Two of these curved fingers, one above the other, form an arm that closes round tree stems of 120 to 400 mm; 200 are needed a year. From the pivot axis, with the stem toward minus x, a 66 mm hub tube is welded in at (0, 0), and a 30 mm link pin passes at (-86, -18). A cross bar joins the pair at (-166, 0), and a plate near (-395, -218) joins their tips. The finger has 28 mm of height between the link and the frame, which it shares with a 6 mm stiffening strip on its outer face. At full pressure each finger takes about 3 kNm about the pivot. It scrapes along bark, stones and frozen ground.

The finger is flat, hard-worn and loaded in its own plane, which suits a laser-cut plate. I use wear steel of 450 HB, 15 mm thick. With the 6 mm strip it fills 21 of the 28 mm available.

The curve reaches round the stem to a tip 470 to 480 mm from the pivot. If all the load lands there, the force is about 6.2 kN. The worst section is beside the link pin's hole: 6.2 kN × 394 mm / 13,400 mm³ gives roughly 180 MPa, an estimate well below what this steel bears.

From a root about 80 mm deep the finger narrows to 63 mm halfway and 12 mm at the tip. It follows the falling bending moment, and the slim tip slips in behind a stem.

The hub's hole is 66.3 mm, so that the tube drops in for welding. This grade needs preheating first. The link pin's hole is reamed after welding, in line with the other plates.

CAD program (build123d, mm):

```python
"""Outer tine."""

import math
from build123d import *

CUT = Mode.SUBTRACT


def polar(radius, angle, centre=(0, 0)):
    return centre[0] + radius * math.cos(math.radians(angle)), centre[1] + radius * math.sin(math.radians(angle))


def heading(start, end):
    return math.degrees(math.atan2(end[1] - start[1], end[0] - start[0]))


WELD_PLAY = 0.3  # a hub in its laser-cut hole
ARM_PIN_D = 30
OUTER_HUB_D = 66
OUTER_LEVER = 88
OUTER_LEVER_ANGLE = 192
TINE_T = 15
OUTER_ROOT_R = 43


def outline(corners, mode=Mode.ADD):
    """A polygon; a third number rounds that corner."""
    with BuildSketch() as shape:
        Polygon(*[corner[:2] for corner in corners], align=None)
        for x, y, radius in [corner for corner in corners if len(corner) == 3]:
            fillet(shape.vertices().sort_by_distance((x, y, 0))[0], radius)
    add(shape.sketch, mode=mode)


def discs(centres, d, mode=CUT):
    with Locations(*centres):
        Circle(d / 2, mode=mode)


def lobe(first, first_r, second, second_r):
    """Two circles and the web between their tangents."""
    spread = math.degrees(math.acos((first_r - second_r) / math.dist(first, second)))
    way = heading(first, second)
    with BuildSketch() as shape:
        with BuildLine():
            a = ThreePointArc(*[polar(first_r, way + turn, first) for turn in (spread, 180, -spread)])
            b = ThreePointArc(*[polar(second_r, way + turn, second) for turn in (-spread, 0, spread)])
            Line(a @ 1, b @ 0)
            Line(b @ 1, a @ 0)
        make_face()
    add(shape.sketch)


def crescent(outer, inner):
    with BuildSketch() as shape:
        with BuildLine():
            ThreePointArc(*outer)
            ThreePointArc(*inner)
            Line(outer[0], inner[0])
            Line(outer[2], inner[2])
        make_face()
    add(shape.sketch)


def outer_root():
    lobe((0, 0), OUTER_ROOT_R, polar(OUTER_LEVER, OUTER_LEVER_ANGLE), 30)
    discs([(0, 0)], OUTER_HUB_D + WELD_PLAY)
    discs([polar(OUTER_LEVER, OUTER_LEVER_ANGLE)], ARM_PIN_D)


with BuildPart() as piece:
    with BuildSketch():
        crescent([(-130, 38), (-338, -58), (-408, -255)], [(-100, -36), (-295, -104), (-396, -255)])
        outline([(0, OUTER_ROOT_R), (-130, 38), (-100, -36), (0, 0)])
        outer_root()
    extrude(amount=TINE_T)

result = piece.part
```
